- 200 a year, two per robot; the same piece serves both feet.
- Job: give a walking robot's flat metal sole a smooth toe and heel that don't catch on carpet or on the other foot.
- Datum: top of the sole plate, midway between its side lips. y rearward, z up.
- Sole plate: flat over x ±32.2, from y −58.5 to 51. Its corners are cut off, by 5 mm in x and 6.5 mm in y at the toe and by 4 × 4 mm at the heel. Lips along both sides rise to z 7.1.
- Fixing points: countersunk holes in the sole at x ±19, y −43 and 37. Screws come from below and stand 4.1 mm out of the plate, 2 mm thread.
- Keep clear: the ankle sweeps down to the sole over 56 × 56 mm, centred at y −0.5.
- Load: knocks from walking and falls. It carries no standing weight.
- Indoors, painted.

The ankle needs nearly the whole width, so the cover becomes a toe hood and a heel hood joined by two thin side walls. A 57 × 57 mm well between them clears the ankle. As one piece it needs only four screws.

I sinter it in PA12 with 1.6 mm walls and paint it; 200 a year is too few for a mould.

The outline is 64.4 × 112 mm, which fills the flat of the sole and just covers its ends. The sides stand upright up to a height of 5 mm. Above that they slope inward to a top at 12 mm, with edges rounded to 3 mm. The outline juts past the sole by 1.5 mm at the toe and 1 mm at the heel, and a square lower edge there would catch on carpet. So the lower edge is rounded to 1.5 mm all round, which brings it back to the sole's end at the toe and 0.5 mm inside it at the heel. The toe's two upright corners have a radius of 9 mm, which leaves them 1.3 mm out. With the heel's 6 mm they would jut 2.5 mm, more than the rounding takes back. Under the walls the rounding leaves only 0.1 mm of flat, so the cover rests on the posts round its screws.

Four posts, 5.4 mm in diameter, stand under the hoods. Their 1.6 mm pilot holes are 5.2 mm deep, 1.1 mm deeper than the screws reach. The side walls are the weakest place in a knock, and the rounding takes 0.5 of their 13.5 mm² section.

CAD program (CadQuery, mm):

```python
"""Foot cover."""

import cadquery as cq

WALL = 1.6  # covers
PILOT, PILOT_DEPTH, BOSS = 1.6, 5.2, 5.4  # for 2 mm tapping screws
SERVO_H = 38
LUG_H = 1.2
HALF = SERVO_H / 2 + LUG_H
HORN_UP = 5
IDLER_UP = 4
HORN_FACE, IDLER_FACE = HALF + HORN_UP, HALF + IDLER_UP
LINK_MID = (IDLER_FACE - HORN_FACE) / 2
SOLE_T = 1.9
FOOT_W = 72
TOE = -60
HEEL = 52
FOOT_COVER_SCREWS = [(x, y) for x in (-19, 19) for y in (-43, 37)]
FOOT_COVER_H, FOOT_SKIRT, FOOT_WELL = 12, 5, (57, 57)


def outline(x, y0, y1, toe_corner, heel_corner):
    """A closed outline with rounded toe and heel corners."""
    return (
        cq.Sketch()
        .polygon([(-x, y0), (x, y0), (x, y1), (-x, y1), (-x, y0)])
        .vertices("<Y").fillet(toe_corner).reset()
        .vertices(">Y").fillet(heel_corner).reset()
    )


half = FOOT_W / 2 - 2 * SOLE_T


def body(inset):
    sections = []
    for z, side, toe, heel, toe_corner, heel_corner in (
            (-inset, 0, 0, 0, 9, 6), (FOOT_SKIRT - inset / 3, 0, 0, 0, 9, 6), (FOOT_COVER_H - inset, 8, 8, 6, 3.5, 3.5)):
        x, y0, y1 = half - side - inset, TOE + toe + inset, HEEL - heel - inset
        section = outline(x, y0, y1, toe_corner - inset, heel_corner - inset)
        sections.append(section.moved(cq.Location(cq.Vector(0, 0, z))))
    solid = cq.Workplane("XY").placeSketch(*sections).loft(ruled=True)
    if not inset:
        solid = solid.faces(">Z").edges().fillet(3)
        solid = solid.faces("<Z").edges().fillet(1.5)  # no square edge juts past the sole to catch on carpet
    return solid


bosses = (
    cq.Workplane("XY")
    .pushPoints(FOOT_COVER_SCREWS)
    .circle(BOSS / 2)
    .extrude(1.5 * FOOT_COVER_H, both=True)
)

# the ankle swings in this well
well = (
    cq.Workplane("XY")
    .center(0, LINK_MID)
    .rect(*FOOT_WELL)
    .extrude(2 * FOOT_COVER_H)
    .edges("|Z")
    .fillet(2)
)

pilots = (
    cq.Workplane("XY")
    .pushPoints(FOOT_COVER_SCREWS)
    .circle(PILOT / 2)
    .extrude(PILOT_DEPTH)
)

cover = body(0).cut(body(WALL).cut(bosses)).cut(well).cut(pilots)

result = cover
```
